An air cylinder has a slot along its barrel, through which the piston drives a carriage. This band seals the slot from inside. Heights are from the bore's axis.

- Bore 40 mm, barrel 818 mm long, slot 6 mm wide.
- The slot's seats slope from 18.7 mm high at 7 mm off centre to 21.6 mm high at 3 mm off centre. They spread by an estimated 0.3 mm under pressure.
- Each flank has a groove 0.45 mm deep, from 23.7 to 25.2 mm high.
- Two steel cords of 0.8 mm, tensioned to 50 N together, run in the band 21 mm high and 2.2 mm off centre. They run on bare past the band's ends, under an anchor at each end of the barrel, and are clamped where they turn up behind it.
- At the piston the band dips 10.5 mm over a 48 mm run, then returns.
- It must not sag when the air is off.
- An O-ring on each end cap slides in under the band's end.
- 8 bar, −10 to +60 °C, greased; 5,000 a year, in lengths cut to order.

The section is constant and the length varies, so the band is extruded, in polyurethane of 55 Shore D, straight over its two cords. The cords carry the tension and the plastic does the sealing.

The underside continues the 40 mm bore, so the piston seals cross no step. The band is 13.7 mm wide on seats 14 mm wide. Its edges thin to 0.05 mm there and can follow the seats as they spread, while pressure pushes the band into the wedge. But a die does not fill an edge of 0.05 mm: extruded that thin, it would come out ragged and leak. So the die leaves the edges 0.3 mm thick, with the extra on top, thinning to nothing at the lips, and a knife on each side then skives them down to the seats' slope.

Two lips, 0.8 mm thick, rise into the slot to 24.8 mm. Their barbs stand 0.3 mm beyond the slot's flanks and latch in the grooves, which holds the band up without air. The valley between the lips leaves 4.4 mm for whatever presses the band down at the piston.

The band ends 0.5 mm inside each end of the barrel, with a chamfer underneath that leads the cap's O-ring in. It is cut overlong and the plastic stripped from the cords at both ends, which leaves 820 mm of band: 817 mm from end to end, and 3 mm for the dip. The anchors take 22 mm of bare cord at each end; what is left beyond that serves to pull the cords tight, and is then trimmed.

The part in build123d (millimetres):

```python
"""Inner band, without its cords. Drawn as it lies, z from the bore's axis, x from the middle of the driver (the carriage).
It dips under the web, which joins the driver to the piston through the slot."""

import math
from build123d import *

BORE = 40  # H11, as extruded for cylinders
STROKE = 580
LENGTH = STROKE + 300
AXIS_HEIGHT = 35  # bore axis above the caps' underside
DRIVER_X = -26
CAP_L = 31
CAP_W = 64
CENTRE_Z = CAP_W / 2 - AXIS_HEIGHT  # middle of the barrel's square
LEAD = 0.5  # chamfer on fits and mouths
BARREL_L = LENGTH - 2 * CAP_L
BARREL_W = 63
TOP_Z = CENTRE_Z + BARREL_W / 2
SLOT_W, SEAT_W, INNER_SEAT_Z = 6, 14, 21.6  # the slot, and the inner band's sloping seats under it
LEDGE_Z = 23.7
LEDGE_ANGLE = 30
INNER_W, INNER_VALLEY_Z, INNER_DIP = 13.7, 21.8, 10.5  # 55 Shore D; narrower than its seats, which leaves edges 0.05 thick
EDGE_STOCK = 0.26  # what the die leaves on top for the knives; it makes the edges 0.3 thick as extruded
LIP_T, LIP_BARB, LIP_TOP_Z = 0.8, 0.3, 24.8
CORD_D = 0.8
CORD_Y = 2.2
CORD_Z = 21
INNER_SHORT = 0.5
INNER_L = BARREL_L - 2 * INNER_SHORT
RAMP_IN, RAMP_OUT = 35, 83  # the bands leave their seats between these, from the driver's middle
MOULD_DRAFT = 0.6
DRILL_POINT = math.tan(math.radians(31))  # height of a 118 degree point, in radii
SEAT_LOW_Z = math.sqrt(BORE**2 - SEAT_W**2) / 2


def lean(length, degrees=MOULD_DRAFT):
    """How far a drafted face leans in over that length."""
    return length * math.tan(math.radians(degrees))


def drilled(d, depth, thread=None, thread_depth=0, mouth=None, point=True):
    """The room of a drilled hole from z = 0 downward, with its thread and a 90 degree countersink."""
    top = thread or d
    steps = [(0, 0), (mouth / 2, 0), (top / 2, (top - mouth) / 2)] if mouth else [(0, 0), (top / 2, 0)]
    if thread:
        steps += [(top / 2, -thread_depth), (d / 2, -thread_depth)]
    with BuildPart() as hole:
        with BuildSketch(Plane.XZ):
            Polygon(*steps, (d / 2, -depth), (0, -depth - point * DRILL_POINT * d / 2), align=None)
        revolve(axis=Axis.Z)
    return hole.part


def facing(point, way):
    """A place whose z axis points that way."""
    return Plane(origin=point, z_dir=way).location


def ramp_arcs(rise):
    """Radius and angle of the two equal arcs on which a band leaves its seat."""
    run = RAMP_OUT - RAMP_IN
    return (run**2 + rise**2) / (4 * abs(rise)), 2 * math.degrees(math.atan2(abs(rise), run))


def band_line(z, seat_z, rise, start, end):
    """The layer at height z of a band that is seated at seat_z and moved by rise at the web; (x, z) from start to end."""
    radius, angle = ramp_arcs(rise)
    way = math.copysign(1, rise)
    off = way * (z - seat_z)
    with BuildLine() as line:
        if start < RAMP_IN:
            Line((start, z + rise), (RAMP_IN, z + rise))
        bend = JernArc((RAMP_IN, z + rise), (1, 0), radius + off, -way * angle)
        if end > (RAMP_IN + RAMP_OUT) / 2:
            bend = JernArc(bend @ 1, bend % 1, radius - off, way * angle)
        if end > RAMP_OUT:
            Line(bend @ 1, (end, z))
    return line.wire()


def band_path(z, seat_z, rise, length):
    """The whole path of a band's layer at height z, as (x, z) from the driver's middle to both caps."""
    right = band_line(z, seat_z, rise, RAMP_IN, length / 2 - DRIVER_X)
    left = band_line(z, seat_z, rise, RAMP_IN, length / 2 + DRIVER_X).mirror(Plane.YZ)
    middle = Edge.make_line((-RAMP_IN, z + rise), (RAMP_IN, z + rise))
    return Wire([*left.edges(), middle, *right.edges()])


def inner_band_section():
    """Its underside continues the bore; its feather edges lie on the sloping seats and follow them as the slot spreads; two lips latch in the slot."""
    wall, barb_z = SLOT_W / 2, LEDGE_Z + lean(LIP_BARB, 90 - LEDGE_ANGLE)
    half = [(wall, 0), (SEAT_W / 2, SEAT_LOW_Z + EDGE_STOCK), (wall, INNER_SEAT_Z), (wall, LEDGE_Z), (wall + LIP_BARB, barb_z),
            (wall - LIP_BARB / 2, LIP_TOP_Z), (wall - LIP_T, LIP_TOP_Z), (wall - LIP_T, INNER_VALLEY_Z)]
    with BuildSketch() as section:
        Polygon(*half, *[(-y, z) for y, z in reversed(half)], align=None)
        Circle(BORE / 2, mode=Mode.SUBTRACT)
        Rectangle(INNER_W, 2 * TOP_Z, mode=Mode.INTERSECT)
        with Locations((-CORD_Y, CORD_Z), (CORD_Y, CORD_Z)):
            Circle(CORD_D / 2, mode=Mode.SUBTRACT)
        for side in (-1, 1):  # the knives skive the edges down to the seats' slope
            Polygon((side * wall, INNER_SEAT_Z), (side * SEAT_W / 2, SEAT_LOW_Z), (side * SEAT_W / 2, INNER_SEAT_Z), align=None, mode=Mode.SUBTRACT)
    return section.sketch


def band_lead_in():
    """The chamfer under each end of the inner band, which lets the cap's O-ring in."""
    return drilled(BORE - 1, 1, mouth=BORE + 2 * LEAD, point=False)


section = Plane.YZ.offset(-INNER_L / 2 - DRIVER_X) * inner_band_section()
path = Plane.XZ * band_path(INNER_VALLEY_Z, INNER_VALLEY_Z, -INNER_DIP, INNER_L)
lead_in = band_lead_in()
with BuildPart() as band:
    sweep(section, path)
    with Locations(*[facing((end * INNER_L / 2 - DRIVER_X, 0, 0), (end, 0, 0)) for end in (-1, 1)]):
        add(lead_in, mode=Mode.SUBTRACT)

result = band.part
```
